Please design the lower stiffener for the upright plate that carries a crawler track's drive motor. The plate is 38 thick. The belt pulls the drive wheel with up to 80 kN, in a plane 215 outboard of the plate, and so tries to bend the plate sideways.

All sizes are from the motor's axis, seen from the side. The stiffener starts on the vertical rear wall of a rectangular steel sleeve, 145 ahead of the axis; that wall is flat from 446 to 304 below it. It should run up below and behind the motor on the plate's inboard face. Motor and screw heads fill a circle of 360 diameter, and the plate's edge has a radius of 225 there. The chassis leaves 75 of depth inboard of the plate. Expect mud and constant load reversals. There's one on each track, twenty a year.

The plate bends out of its own plane, so the stiffener has to add depth. A flat bar of 70 × 25 stands on edge against it and brings the section from 38 to 108 deep, inside the 75 allowed.

Its centre line passes 203 from the motor's axis. The near edge is then at 190.5, which clears the screw heads at 180, and the far edge at 215.5 leaves 9.5 of plate for a weld.

From a foot 425 below the axis, that line rises at 44.3°. One saw cut at this angle seats the foot on the sleeve's wall, so load goes into the sleeve and not only into the plate. The top is cut square, abreast of the motor, 401 from the foot.

S355 welds to plate and sleeve without special care. Stock bar needs two cuts and no other work, and the piece has no hand, so it fits both tracks.

The part in CadQuery (millimetres):

```python
"""Tower strut, drawn upright: z runs along the bar from the middle of its foot, and x across its depth of 70.
The places in DRIVE and RIB_FEET are (back, up) from the ground under the track's middle, not from the motor's axis."""

import math
import cadquery as cq


def bearing_of(start, end):
    return math.degrees(math.atan2(end[1] - start[1], end[0] - start[0]))


BEAM_Y = 430
DRIVE = (650, 925)
SLEEVE_W = 150
RIB_W, RIB_T, RIB_R = 70, 25, 203
RIB_FEET = {"chord": (SLEEVE_W / 2 - BEAM_Y, 600, RIB_R), "strut": (SLEEVE_W / 2 + BEAM_Y, 500, -RIB_R)}


def rib_rise(kind):
    *foot, radius = RIB_FEET[kind]
    return round(bearing_of(foot, DRIVE) + math.degrees(math.asin(radius / math.dist(foot, DRIVE))), 1)


kind = "strut"

length = round(math.sqrt(math.dist(RIB_FEET[kind][:2], DRIVE) ** 2 - RIB_R ** 2))
cut = RIB_T / 2 * math.tan(math.radians(rib_rise(kind)))

result = (
    cq.Workplane("YZ")
    .polyline([(-RIB_T / 2, cut), (RIB_T / 2, -cut), (RIB_T / 2, length), (-RIB_T / 2, length)])
    .close()
    .extrude(RIB_W / 2, both=True)
)
```
